- A fixed cross axle on which two suspension arms of a transport robot swing, one at each side.
- All positions are from the robot's centre line, alike on both sides.
- Frame: a boss with a 30.25 mm bore from 159.5 to 191.5 mm, with an M8 set screw at 183.5 mm.
- Arm: two bronze bushes, running bore 30.06 mm, between 192.2 and 247.8 mm.
- A 40 mm disc with an 11 mm hole keeps each arm on, and must not clamp it.
- Worst load on each side: 3.4 kN at 220 mm, plus a 120 N m couple that bends the same way.
- The arms swing less than 3 degrees each way, in floor dust.
- Needed: 800 a year.

Bending is greatest where the axle leaves the frame boss. 3.4 kN x 28.5 mm is 97 N m, and the couple brings it to 217 N m. A solid 30 mm bar has a section modulus of 2,651 mm³, so the stress is 82 MPa, modest for shaft steel.

Hardened and ground shafting comes with the surface and tolerance that bronze bushes want. It only has to be cut, faced, chamfered and tapped on the lathe, and I leave the diameter as supplied from end to end.

The length is 496 mm, so each end stands 0.2 mm beyond the outer bush. The retaining disc then tightens against the axle and leaves the arm free. Each end has an M10 thread 18 mm deep, which stops well outside the highly stressed section. The 1 mm chamfers lead the axle through the bosses and into the bushes.

CAD program (OpenSCAD, mm):

```openscad
// Pivot axle. It lies along z with one end at z = 0; the robot's centre line is at z = 248.

$fn = 96;

PITCH = 1.5;  // M10
ROD_THREAD = 18;
CASTER_Y = 220;
PIVOT_D = 30;
PIVOT_BOSS_L = 49.6;
PIVOT_FLANGE = 3;
AXLE_L = 2 * (CASTER_Y + PIVOT_BOSS_L / 2 + PIVOT_FLANGE + 0.2);
CHAMFER = 1;
eps = 0.01;

// Depth of the drilled hole under a thread of that length.
function blind_depths(pitch, thread) = thread + 3 * pitch;

// Threaded hole down from z = 0, with the drilled hole and its tip below.
module blind_thread(m, pitch, thread) {
    drill = m - pitch;
    depth = blind_depths(pitch, thread);
    rotate_extrude()
        polygon([
            [0, eps],
            [0, -depth - 0.3 * drill],
            [drill / 2, -depth],
            [drill / 2, -thread],
            [m / 2, -thread],
            [m / 2, eps]
        ]);
}

module rod(d, length, c) {
    rotate_extrude()
        polygon([
            [0, 0],
            [d / 2 - c, 0],
            [d / 2, c],
            [d / 2, length - c],
            [d / 2 - c, length],
            [0, length]
        ]);
}

difference() {
    rod(PIVOT_D, AXLE_L, CHAMFER);
    translate([0, 0, AXLE_L]) blind_thread(10, PITCH, ROD_THREAD);
    rotate([180, 0, 0]) blind_thread(10, PITCH, ROD_THREAD);
}
```
